A carriage on its own guide rods is pushed and pulled by an air cylinder above it. This block links the two without forcing them into line.

From the carriage's top face upwards, the piston rod ends in a head 9 mm across and 3 mm thick, with a 0.3 mm chamfer round its upper edge, then continues at 5.96 mm. Rod and guides may be out of line by up to 0.25 mm sideways. The cylinder is already on the machine when the carriage is offered up horizontally from the front, so the link has to engage in that movement.

The carriage has M3 tapped holes 9 mm left and right of the rod. The cylinder's underside is 19 mm up, screw heads included, and 38 mm of width is free. The rod pulls with up to 138 N and pushes with 161 N. Six are needed a year.

The carriage arrives from the front, so the block has a stepped slot open to the back that slips over the rod's head.

The lower step is 9.9 mm wide and 3.1 mm high, the upper one 6.9 mm wide. The head gets 0.45 mm each side and 0.1 mm of end play. It pushes on the carriage's own top face and pulls on the lips of the step. The open slot leaves about 11.5 mm² of lip over the head, so 138 N gives 12 MPa.

The block's 3.4 mm holes let it sit 0.2 mm off centre on the M3 screws, and then 0.25 mm is still left on the tighter side, as rod and guides need. Steps of 9.5 and 6.5 mm would give 0.25 mm only while the block sits centred, and 0.05 mm when it doesn't.

C45 is used because head and lips rub at every stroke. The block is milled, 26 by 14 by 13 mm, and blackened. Two 3.4 mm holes leave 2.35 mm of wall beside the wide step. With 3 mm cap-screw heads on top it stands 16 mm high, 3 mm under the cylinder.

The part in CadQuery (millimetres):

```python
"""Coupling block. Its stepped slot, open to the back, takes the piston rod's head and lets it float."""

import cadquery as cq

CLEAR = {2.5: 2.9, 3: 3.4, 4: 4.5, 5: 5.5}
LEFT, RIGHT = -1, 1
SIDES = (LEFT, RIGHT)
ROD_D = 6
ROD_HEAD_D = 9
ROD_HEAD_T = 3
COUPLING_W, COUPLING_L, COUPLING_H, COUPLING_EDGE, COUPLING_HOLE_X = 26, 14, 13, 1, 9
FLOAT = 0.9  # each side 0.25 for rod and guides out of line, and 0.2 for the block's play on its screws
END_PLAY = 0.1

COUPLING_SLOTS = ((ROD_D + FLOAT, COUPLING_H), (ROD_HEAD_D + FLOAT, ROD_HEAD_T + END_PLAY))

block = (
    cq.Workplane("XY")
    .box(COUPLING_W, COUPLING_L, COUPLING_H, centered=(True, True, False))
    .edges("|Z")
    .fillet(COUPLING_EDGE)
    .faces(">Z")
    .workplane()
    .pushPoints([(s * COUPLING_HOLE_X, 0) for s in SIDES])
    .hole(CLEAR[3])
)
for width, height in COUPLING_SLOTS:
    slot = (
        cq.Workplane("XY")
        .center(0, COUPLING_L / 2)
        .slot2D(COUPLING_L + width, width, 90)
        .extrude(height)
    )
    block = block.cut(slot)

result = block
```
